Under the slewing bearing of an indexing table, this piece sets the height of the dial by filling a gap of nominally 2 mm, which is measured on each machine. Below it is a flat iron boss 150 mm across with a 99.96 mm spigot in its middle; above it is the bearing's inner ring, 100 mm bore and 150 mm outside. On a 120 mm circle it must let through twelve M8 screws (the first at 15°, then every 30°), an 8 mm dowel at 0° and a 5 mm grease duct at 270°, while carrying 15 kN applied 150 mm off the axis. Yearly need: 200.

The ring only works in compression. Its area is about 8,000 mm², so 15 kN gives 1.9 MPa, and the tilt adds 2.25 x 10⁶ x 73.5 / (1.60 x 10⁷) = 10 MPa at the edge. The twelve screws, at about 25 kN each, add some 38 MPa. Plain C45 is ample. What matters is parallel faces and an exact thickness, so I cut the outline by laser from thicker sheet and grind both faces, down to the measured gap.

The bore is 101 mm, which clears the spigot by half a millimetre all round, and the outside is 147 mm, so the edge stays within the boss. All sixteen holes are 9 mm. That clears screws, dowel and duct alike, and leaves the locating to the dowel and the spigot. Two of the holes, at 90° and 180°, are spare. Without them the ring would also go on a quarter turn out, with the dowel in the duct's hole and solid steel over the duct, and then no grease would reach the bearing. With them the duct stays open whichever way round or up the ring is laid.

CAD program (CadQuery, mm):

```python
"""Adjusting ring."""

import cadquery as cq

BOSS_R, BOSS_TOP = 75, 165  # carries the main bearing
DOWEL_D = 8
ROLLER_START = 15
DIAL_UNDER = 168
BEARING_BORE = 100
BEARING_STEP = 1
INNER_SCREW_R = 60
INNER_SCREWS = 12
GREASE_AT = (0, -INNER_SCREW_R)
RING_DOWEL_AT = (INNER_SCREW_R, 0)  # clocks the inner ring and the adjusting ring to the duct
INNER_RING_Z = DIAL_UNDER - BEARING_STEP
ADJUSTING_T = INNER_RING_Z - BOSS_TOP
METRIC = {3: (0.5, 3.4, 5.5, 2.5, 6.5, 3.4), 6: (1, 6.6, 10, 5, 11, 6.5), 8: (1.25, 9, 13, 6, 14.5, 9),
          10: (1.5, 11, 16, 8, 18, 11), 12: (1.75, 13.5, 18, 10, 20, 13)}
ADJUSTING_BORE, ADJUSTING_D = BEARING_BORE + 1, 2 * BOSS_R - 3

adjusting = (
    cq.Workplane("XY")
    .circle(ADJUSTING_D / 2)
    .circle(ADJUSTING_BORE / 2)
    .polarArray(INNER_SCREW_R, ROLLER_START, 360, INNER_SCREWS)
    .circle(METRIC[8][1] / 2)
    .pushPoints([GREASE_AT, RING_DOWEL_AT, (0, INNER_SCREW_R), (-INNER_SCREW_R, 0)])  # the last two keep the duct open whichever way the ring is laid
    .circle(METRIC[DOWEL_D][1] / 2)
    .extrude(ADJUSTING_T)
)

result = adjusting
```
